Fog from a robot's mist unit rises through a hose to an outlet in its lid. This part ends the hose at the top deck and offers the lid a landing. Heights are from the deck's underside, on the outlet's axis.

- Deck: 3 thick, with a 33 hole, and 5 mm screw holes 25 before and behind the axis. The part goes in from below; the screws are driven from above.
- A cover band above has a 34 hole, from 12 to 15.
- Hose: bore 25, coming straight up and ending at -12; its clip is 8 wide.
- Landing: a foam ring, 32 outside and 20 inside, lies on the part's top, which must be at 16.8.
- Fog passage: 20.
- Wet disinfectant fog inside; hardly any load.
- Two per robot, so 300 a year.

Spigot, flange and landing in one piece save two joints that could leak. At 300 a year I print it in PA12 powder. Printed nylon is slightly porous, so epoxy paint seals it against the fog.

A 20 mm bore runs straight through. Below, a 25 mm spigot 16 long takes the hose and has room for the clip; its end tapers by 1 mm a side to start the hose.

A collar 38 across bears on the deck's underside, 2.5 mm beyond the hole all round. Two ears, 62 long in all and 12 thick, carry 2.7 mm pilot holes for 3.5 mm tapping screws, so no nuts are needed below.

Above the collar it narrows to 32 mm, which passes both holes and gives the foam ring its full width at 16.8.

The part in OpenSCAD (millimetres):

```openscad
// Outlet cup. z is the height above the floor: the deck's underside is at z = 622.

$fn = 96;

PILOT = 2.7;
MIST_BORE = 20;
TOP_Z = 622;
DUCT_BORE = 25;
SPIGOT = 18;
CUP_Z = 610;
CUP_D = 32;
CUP_SCREWS = [[0, -25], [0, 25]];
FOAM_GAP = 4.2;
LINER_Z = 643;
eps = 0.01;


module holes(d, spots, z0, z1) {
    for (p = spots)
        translate([p[0], p[1], z0])
            cylinder(d = d, h = z1 - z0);
}


// An upright slot, its length along y.
module slot(length, width) {
    hull()
        for (s = [-1, 1])
            translate([0, s * (length - width) / 2])
                circle(d = width);
}


difference() {
    union() {
        translate([0, 0, CUP_Z])
            linear_extrude(TOP_Z - CUP_Z)
                slot(62, 14);
        rotate_extrude()
            polygon([
                [0, CUP_Z - SPIGOT + 2],
                [DUCT_BORE / 2 - 1, CUP_Z - SPIGOT + 2],
                [DUCT_BORE / 2, CUP_Z - SPIGOT + 4],
                [DUCT_BORE / 2, CUP_Z],
                [CUP_D / 2 + 3, CUP_Z],
                [CUP_D / 2 + 3, TOP_Z],
                [CUP_D / 2, TOP_Z],
                [CUP_D / 2, LINER_Z - FOAM_GAP],
                [0, LINER_Z - FOAM_GAP]
            ]);
    }
    holes(MIST_BORE, [[0, 0]], 580, 640);
    holes(PILOT, CUP_SCREWS, CUP_Z - eps, TOP_Z + eps);
}
```
